A crawler clings to steel with eight magnet blocks under a steel yoke. This part guides the blocks in and keeps them apart.

- Datum: centre of the blocks' lower faces; x across, y to the rear, z up.
- Blocks: 60 (x) by 80 (y) by 30 high, edges chamfered 0.5, four by two, at 64 and 84 mm pitch. Poles alternate, so neighbours pull together.
- Yoke: 267.7 by 188, underside at z 30. Four M4 screws come down through it at (±64, ±87). Its front edge has M6 threads at x 0 and ±97, z 39.
- A 1 mm cover wraps the underside, rising at 30° over the last 9 mm front and rear. It needs two M4 threads in front, at x ±45, z 11.
- The front meets knocks.
- Ahead of the yoke there is room for 20 mm, between z 15 and 50; a seal swings below.
- 40 a year, in salt spray.

The frame must not carry flux from pole to pole, which rules out ordinary steel. I mill it from a block of 6061.

Eight windows, 60.3 by 80.3, guide the blocks with 0.3 mm of play. The webs between them are 3.7 mm, and 1.6 where two corner reliefs face each other; they hold the neighbours apart. Each corner has an 8.4 mm relief, since a cutter can't leave it square. The model still shows a square tip 0.25 mm beyond the relief; the cutter leaves metal there, and the blocks' chamfered edges clear it.

Front and rear undersides slope at 30° over 9 mm and back the thin cover where it rides up a weld. Above the slopes the walls are nearly 12 mm thick, and the front one holds the cover's threads; at the foot of the slopes they thin to 2.8, and to 1.8 at the reliefs.

The front stands out in three steps, by 14, 9 and 4 mm, and takes the knocks. Its underside at z 16 leaves the seal free. The highest step reaches z 46 and lies against the yoke's edge, where three M6 screws hold it. Four M4 threads, 14 deep, take the screws from above.

The model, in CadQuery:

```python
"""Magnet grid. The magnets' housing. It guides the blocks on to the yoke, holds them apart and backs the cover's ramps; its stepped front takes the knocks."""

import math
import cadquery as cq

PITCH = {3: 0.5, 4: 0.7, 5: 0.8, 6: 1, 8: 1.25, 10: 1.5}
CLEAR = {3: 3.4, 4: 4.5, 5: 5.5, 6: 6.6, 8: 9, 10: 11}
BLOCK = (60, 80, 30)
BLOCKS = (4, 2)
BLOCK_WEB = 4
YOKE_W = 188
YOKE_T = 18
GRID_L = 262
GRID_PLAY = 0.3
GRID_RELIEF_D = 8.4
GRID_RELIEFS = (BLOCK[0] - 6, BLOCK[1] - 6)
GRID_HOLES = (128, YOKE_W - 14)
RAMP_W = 9
RAMP_ANGLE = 30
STEP_LOW, STEPS = 16, [(14, 22), (9, 30), (4, 46)]  # the housing's stepped front: its underside, which the seal swings under, then reach and top of each step
FRONT_SCREWS = (-97, 0, 97)  # they hold the highest step on the yoke
COVER_FRONT_SCREWS = (-45, 45)
COVER_FRONT_AT = 11


def blind(body, plane, points, d, depth):
    return body.copyWorkplane(plane).pushPoints(points).hole(d, depth)


def tapped(body, plane, points, d, depth, pitch=None):
    """A blind thread, drilled two pitches deeper."""
    pitch = pitch or PITCH[d]
    body = blind(body, plane, points, d, depth)
    return blind(body, plane, points, round(d - pitch, 1), depth + 2 * pitch)


def grid(pitches):
    return [(i * pitches[0] / 2, j * pitches[1] / 2) for i in (-1, 1) for j in (-1, 1)]


def pack_front(off=0):
    """The pack's front face; its local y counts from the blocks' lower faces."""
    return cq.Workplane("XZ", origin=(0, -YOKE_W / 2 - off, 0))


half, rise = YOKE_W / 2, RAMP_W * math.tan(math.radians(RAMP_ANGLE))
frame = (
    cq.Workplane("YZ")
    .polyline([(RAMP_W - half, 0), (half - RAMP_W, 0), (half, rise), (half, BLOCK[2]), (-half, BLOCK[2]), (-half, rise)])
    .close()
    .extrude(GRID_L / 2, both=True)
)
for reach, top in STEPS:
    step = (
        cq.Workplane("YZ")
        .center(-half - reach / 2, (STEP_LOW + top) / 2)
        .rect(reach, top - STEP_LOW)
        .extrude(GRID_L / 2, both=True)
    )
    frame = frame.union(step)

reliefs = cq.Workplane("XY").pushPoints(grid(GRID_RELIEFS)).circle(GRID_RELIEF_D / 2).extrude(BLOCK[2])
pocket = cq.Workplane("XY").rect(BLOCK[0] + GRID_PLAY, BLOCK[1] + GRID_PLAY).extrude(BLOCK[2]).union(reliefs)
pockets = (
    cq.Workplane("XY")
    .rarray(BLOCK[0] + BLOCK_WEB, BLOCK[1] + BLOCK_WEB, *BLOCKS)
    .eachpoint(lambda place: pocket.val().moved(place))
)
frame = frame.cut(pockets)

frame = tapped(frame, cq.Workplane("XY", origin=(0, 0, BLOCK[2])), grid(GRID_HOLES), 4, 14)
frame = tapped(frame, pack_front(), [(x, COVER_FRONT_AT) for x in COVER_FRONT_SCREWS], 4, 8.2)
frame = blind(
    frame,
    pack_front(STEPS[-1][0]),
    [(x, BLOCK[2] + YOKE_T / 2) for x in FRONT_SCREWS],
    CLEAR[6],
    STEPS[-1][0],
)

result = frame
```
